- Cushion between a steel stop collar and an aluminium housing, on a sliding rod of 19.96 mm.
- Carried on the collar's flat face, which runs from 20.6 to 36.5 mm in diameter. A 1.6 mm slit crosses it, and closes slightly when the collar is clamped. It must not rub on the rod.
- Meets the housing round the rod's bore, whose mouth is 24.6 mm wide. The nearest tapped holes begin 15.4 mm from the rod's axis. A T-slot beside each rod, and the recess of a pressed-in ball beside one of them, begin at 15.1 mm.
- Each blow brings 0.2 J and 402 N of thrust; it may pass on no more than about 1.9 kN.
- Collar and cushion share the rod's tail, so up to 15 mm of thickness can be spared, but each millimetre shortens the travel.
- -10 to 60 °C; 4,000 pieces a year.

Every blow presses the bond and never pulls it, so a plain ring glued to the collar is enough. The adhesive is kept out of the collar's slit, which must still close. It is injection moulded in urethane of 85 Shore A.

The 20.4 mm bore clears the rod by 0.2 mm a side. The outside is 32 mm. After 1 degree of draft and a 0.5 mm edge radius, the face that lands ends 15.4 mm from the axis, just short of the tapped holes. It overlaps the T-slot and the ball's recess by 0.3 mm, which costs less than 1 mm² of bearing; their edges must be free of burrs, so that they don't cut the urethane. It bears on about 270 mm² of housing.

I choose 5 mm of thickness. At an estimated 2.4 kN/mm, the blow and the thrust squeeze it by 0.6 mm, 12% of its thickness, and it passes on about 1.45 kN. That stiffness is still to be tested. A thicker ring would be softer, but would take travel for force that the collar can already hold.

The model, in build123d:

```python
"""Collar buffer. Its back lies on z = 0, on the collar; the top meets the body round the guide bore."""

import math
from build123d import *

GUIDE_D = 20
LEAD_IN = 0.5
BUFFER_D, BUFFER_BORE, BUFFER_T, BUFFER_DRAFT = 32, GUIDE_D + 0.4, 5, 1  # urethane, on the face toward the body


def turned_section(points):
    """A closed half section from (radius, z) corners, to revolve about Z."""
    with BuildSketch(Plane.XZ) as section:
        Polygon(*points, align=None)
    return section.sketch


draft = BUFFER_T * math.tan(math.radians(BUFFER_DRAFT))
with BuildPart() as buffer:
    revolve(turned_section([(BUFFER_BORE / 2, 0), (BUFFER_D / 2, 0), (BUFFER_D / 2 - draft, BUFFER_T), (BUFFER_BORE / 2 + draft, BUFFER_T)]), Axis.Z)
    fillet(buffer.edges().group_by(Axis.Z)[-1], LEAD_IN)

result = buffer.part
```
